When a pipe crawler snags, it is hauled out backward by its cable. The cable's strength braid ends in a shackle, and this part ties the shackle to the crawler's tail.

Requirements, measured from the pull axis on the tail wall:
- Pull: 2,500 N, straight back.
- Shackle: 10 mm pin, lying across the crawler; 16 mm between the cheeks, which reach 12 mm round the pin's axis.
- Tail wall: flat aluminium, at least 26 mm thick. The flat ends 26 mm below the axis. The cable's socket begins 34 mm above it.
- Sewage and silt; the part stays outside for life.
- 120 a year.

2,500 N is modest for steel, so the shackle and the wall set the shape. I mill a T from stainless 316 flat bar, 15 mm thick, which leaves 1 mm between the 16 mm cheeks. 303 would mill faster, but it is the wrong grade for a life in sewage: the sulphur that lets it mill freely also makes it pit, first in the crevices under the foot and the screw heads. Annealed, 316 yields at about 205 MPa, well above the stresses below.

The hole is 12 mm for the 10 mm pin. It lies 24 mm from the wall, so cheeks of 12 mm radius, which straddle the 8 mm foot, clear the wall by 12 mm. An 11 mm outer radius leaves 5 mm of metal round the hole: 2,500 / (2 × 5 × 15) = 17 MPa.

The foot is 52 mm long and uses the flat down to its lower end. Two M6 screws stand 20 mm above and below the axis, where their 10 mm heads clear the 3.2 mm fillets at the neck. Each carries 1,250 N. At the fillet's end, 5.8 mm from the screw, that bends the 15 x 8 mm foot to about 45 MPa.

CAD program (CadQuery, mm):

```python
"""Towing eye. The origin lies on the pull axis at the tail wall; x runs up the wall, y straight back and z across the crawler."""

import cadquery as cq

SIDES = (-1, 1)
CLEAR = {2: 2.4, 2.5: 2.9, 3: 3.4, 4: 4.5, 5: 5.5, 6: 6.6, 8: 9}  # ISO 273 medium
EYE_T = 15  # flat bar, stainless 316: 303 would pit in sewage
EYE_H = 52
EYE_FOOT = 8
EYE_REACH = 24
EYE_R = 11
EYE_D = 12
EYE_SCREW = 20

eye = (
    cq.Workplane("XY")
    .moveTo(-EYE_H / 2, 0)
    .lineTo(EYE_H / 2, 0)
    .lineTo(EYE_H / 2, EYE_FOOT)
    .lineTo(EYE_R, EYE_FOOT)
    .lineTo(EYE_R, EYE_REACH)
    .threePointArc((0, EYE_REACH + EYE_R), (-EYE_R, EYE_REACH))
    .lineTo(-EYE_R, EYE_FOOT)
    .lineTo(-EYE_H / 2, EYE_FOOT)
    .close()
    .extrude(EYE_T / 2, both=True)
    .edges(cq.selectors.BoxSelector((-EYE_R - 1, EYE_FOOT - 1, -1), (EYE_R + 1, EYE_FOOT + 1, 1)))
    .fillet(3.2)
    .faces(">Z")
    .workplane(origin=(0, EYE_REACH, 0))
    .hole(EYE_D)
)

screws = (
    cq.Workplane("XZ", origin=(0, EYE_FOOT, 0))
    .pushPoints([(s * EYE_SCREW, 0) for s in SIDES])
    .circle(CLEAR[6] / 2)
    .extrude(EYE_FOOT)
)

result = eye.cut(screws)
```
